- Top of a removable gripper; it locks into a bayonet on the robot. Datum: end face of the robot's spigot, where the collar seats.
- Spigot: 31.94 mm across. Its O-ring lies 10.3 mm above the datum and should grip only over the last 2 mm or so of entry. V notches in its end (80 and 260 degrees) take 4 mm radial pins, centred 3.5 mm up.
- Lock ring: 41 mm bore, underside 10.3 mm up. It lifts three 3 mm pins at 0, 105 and 225 degrees, tips at radius 22.7, undersides 13.1 mm up, with 160 N.
- Hub below: a 50 mm face with a 14 mm air chamber to be closed (1.6 bar); M3 screws from below at radius 20 (50, 170, 290 degrees); a 3 mm dowel there (156); a face seal at radius 23.1.
- Load: 1.8 N m tipping.
- Handled often, rinsed daily; light. 300 a year.

Pressed pins, M3 threads and constant handling call for stainless steel. It is turned from bar, drilled, and its pin holes reamed in a jig.

The cup is 32 mm across with a whole 2 mm floor. That floor is the seat, parts the two air systems and can be rinsed out. Just above the O-ring's place the cup widens to 33 mm, so the seal grips only at the end, and a tool that has missed its notches drops back into the hand.

A 40.4 mm nose carries the bayonet pins: 3.5 mm of each sits in its wall and 2.5 stands out. The key pins have 9 mm of wall to hold them.

Below, a 13.9 mm stem with an O-ring groove centres the hub and shuts its chamber. Steel is heavy, so twelve blind holes, 5 mm wide and 10 deep, take out 19 g. They open inside the face seal and stay dry.

CAD program (build123d, mm):

```python
"""Collar. Origin on the face over the hub, z up: the brief's datum is the cup's floor, at z = 2. Angles here are the brief's plus 40 degrees."""

import math
from build123d import *

FINGERS = 3
HUB_ANGLE = 180
EDGE = 0.4  # broken edges and small lead-ins
LEAD_IN = 0.8  # where a seal goes in
M3 = 3
M3_CORE = 2.5
PIN_D = 3
PIN_L = 6
LOCATOR_IN = 4.5
REAM_STOCK, REAMER_ROOM = 0.2, 0.5
PRESS = 0.02  # pins m6 in holes reamed to 0.01
RUN = 0.1  # on the diameter of pilots
PLAY = 0.3  # between faces that only pass each other
GROOVE_W = 2
GROOVE_DEPTH = 1.2
SPIGOT_D = 32
RING_LIP = 2.8
LOCK_TURN = 40
NOTCH_ANGLES = [0, 105, 225]
COLLAR_D, COLLAR_H = 50, 12
KEY_D, KEY_L, KEY_Z, KEY_ANGLE = 4, 12, 5.5, 300  # the key pin, flush in its side; the second lies opposite
COLLAR_NOSE_D, COLLAR_NOSE_H, COLLAR_FLOOR = 40.4, 7.6, 2
MOUTH_D, SEAL_BORE_TOP, SEAL_LEAD = 33, 13.6, 1.2
BAYONET_ANGLES = [LOCK_TURN + a for a in NOTCH_ANGLES]
STEM_L, STEM_GROOVE, STEM_BORE = 6, 2, 8  # its stem centres it on the hub and shuts the air chamber
COLLAR_SCREW_R = 20
COLLAR_THREAD = 7
COLLAR_DRILL = 9
POCKET_R, POCKET_D, POCKET_DEPTH = 19.5, 5, 10  # blind holes lighten it; they lie dry inside the face seal
POCKET_ANGLES = [12, 30, 48, 66, 141, 159, 177, 228, 246, 264, 282, 354]  # clear of screws, keys and dowel
PAD_ANGLE = 30
CHAMBER_D = 14
HUB_DOWEL_ANGLE = 16  # the collar fits one way only
BAYONET_Z = COLLAR_H + PLAY + RING_LIP + PIN_D / 2
KEY_ANGLES = [KEY_ANGLE, KEY_ANGLE - 180]
COLLAR_SCREW_ANGLES = [PAD_ANGLE + 360 / FINGERS * k for k in range(FINGERS)]
UP = (Align.CENTER, Align.CENTER, Align.MIN)
DOWN = (Align.CENTER, Align.CENTER, Align.MAX)


def polar(r, angle, z=0):
    return Vector(r * math.cos(math.radians(angle)), r * math.sin(math.radians(angle)), z)


def radial(r, angle, z):
    """A place on a radius, with its z outward and its x along the tangent."""
    return Plane(polar(r, angle, z), x_dir=polar(1, angle + 90), z_dir=polar(1, angle)).location


def turned(*points):
    """The half section through (radius, z) points, to revolve about z."""
    with BuildSketch(Plane.XZ) as section:
        with BuildLine():
            Polyline(*points, close=True)
        make_face()
    return section.sketch


def groove(r, z_from, z_to, depth=GROOVE_DEPTH):
    return [(r, z_from), (r - depth, z_from), (r - depth, z_to), (r, z_to)]


r, nose, cup, mouth, top = COLLAR_D / 2, COLLAR_NOSE_D / 2, SPIGOT_D / 2, MOUTH_D / 2, COLLAR_H + COLLAR_NOSE_H
stem = (CHAMBER_D - RUN) / 2
with BuildPart() as collar:
    revolve(turned(
        (0, 0), (STEM_BORE / 2, 0), (STEM_BORE / 2, -STEM_L), (stem - EDGE, -STEM_L), (stem, EDGE - STEM_L),
        *groove(stem, -STEM_GROOVE - GROOVE_W, -STEM_GROOVE, GROOVE_DEPTH - RUN / 2), (stem, 0),
        (r - EDGE, 0), (r, EDGE), (r, COLLAR_H - EDGE), (r - EDGE, COLLAR_H), (nose, COLLAR_H), (nose, top - EDGE), (nose - EDGE, top),
        (mouth + LEAD_IN, top), (mouth, top - LEAD_IN), (mouth, SEAL_BORE_TOP + SEAL_LEAD), (cup, SEAL_BORE_TOP), (cup, COLLAR_FLOOR), (0, COLLAR_FLOOR)), Axis.Z)
    with Locations(*[polar(COLLAR_SCREW_R, HUB_ANGLE + a) for a in COLLAR_SCREW_ANGLES]):
        Cylinder(M3 / 2, COLLAR_THREAD, align=UP, mode=Mode.SUBTRACT)
        Cylinder(M3_CORE / 2, COLLAR_DRILL, align=UP, mode=Mode.SUBTRACT)
    with Locations(polar(COLLAR_SCREW_R, HUB_ANGLE + HUB_DOWEL_ANGLE)):
        Cylinder((PIN_D - PRESS) / 2, LOCATOR_IN, align=UP, mode=Mode.SUBTRACT)
        Cylinder((PIN_D - REAM_STOCK) / 2, LOCATOR_IN + REAMER_ROOM, align=UP, mode=Mode.SUBTRACT)
    with Locations(*[polar(POCKET_R, a) for a in POCKET_ANGLES]):
        Cylinder(POCKET_D / 2, POCKET_DEPTH, align=UP, mode=Mode.SUBTRACT)
    with Locations(*[radial(nose, a, BAYONET_Z) for a in BAYONET_ANGLES]):
        Cylinder((PIN_D - PRESS) / 2, PIN_L, align=DOWN, mode=Mode.SUBTRACT)
    with Locations(*[radial(r, a, KEY_Z) for a in KEY_ANGLES]):
        Cylinder((KEY_D - PRESS) / 2, KEY_L, align=DOWN, mode=Mode.SUBTRACT)

result = collar.part
```
